Four of these hooks, 1,200 a year, hold an empty 25 kg pallet under a robot's gripper. Each sits on the end of a level 20 mm shaft with two flats 15 mm across and 9.5 mm long, which swings it through 130° until it hangs straight down, and which may put 20 N m into it if it jams. An M6 screw with an 18 mm washer in the shaft's end holds it on. In that position, seen from the shaft's axis, the pallet's edge is 25 mm to the side, the top of its 22 mm edge board is 140 mm down, and the fork opening below the board is 100 mm high.

The hook has to pass the board's edge, reach under it and stay inside the fork opening. Its shank keeps about 7 mm off the pallet, and its lip goes 33 mm under the board. The lip's upper face is 195 mm below the shaft, 33 mm lower than the board, so a warped pallet doesn't stop it from swinging in. The tip ends at 222 mm, well within the opening.

The flat outline suits laser cutting from 10 mm steel. The hole needs more care: it has only 0.1 mm of play across the shaft's flats, and a laser's cut can lean by more than that through 10 mm. So the laser leaves the hole 0.3 mm small all round, and a broach or a file brings it to size. The load is small: with 245 N on one hook the lip sees under 10 MPa. The thickness serves the 15.1 mm wide hole with two flats, which must pass on the shaft's 20 N m. The lip thickens towards the shank, and rounded corners keep it from catching on splinters.

The part in CadQuery (millimetres):

```python
"""Pallet hook. The shaft's axis is the z axis; when the hook hangs in use, +X points down and -Y to the pallet."""

import cadquery as cq

HOOK_THICK = 10
HOOK_PLAN = [(-45, -20, 12), (195, -17, 6), (195, -58, 2), (205, -58, 3), (222, -20, 12), (222, 17, 14), (-45, 20, 12)]
HOOK_FLATS = 15

hook = cq.Workplane("XY").polyline([(x, y) for x, y, r in HOOK_PLAN]).close().extrude(HOOK_THICK)
for x, y, r in HOOK_PLAN:
    corner = cq.selectors.NearestToPointSelector((x, y, HOOK_THICK / 2))
    hook = hook.edges("|Z").edges(corner).fillet(r)

shaft_hole = (
    cq.Workplane("XY")
    .circle(10.1)
    .extrude(HOOK_THICK)
    .intersect(cq.Workplane("XY").rect(30, HOOK_FLATS + 0.1).extrude(HOOK_THICK))
)

result = hook.cut(shaft_hole)
```
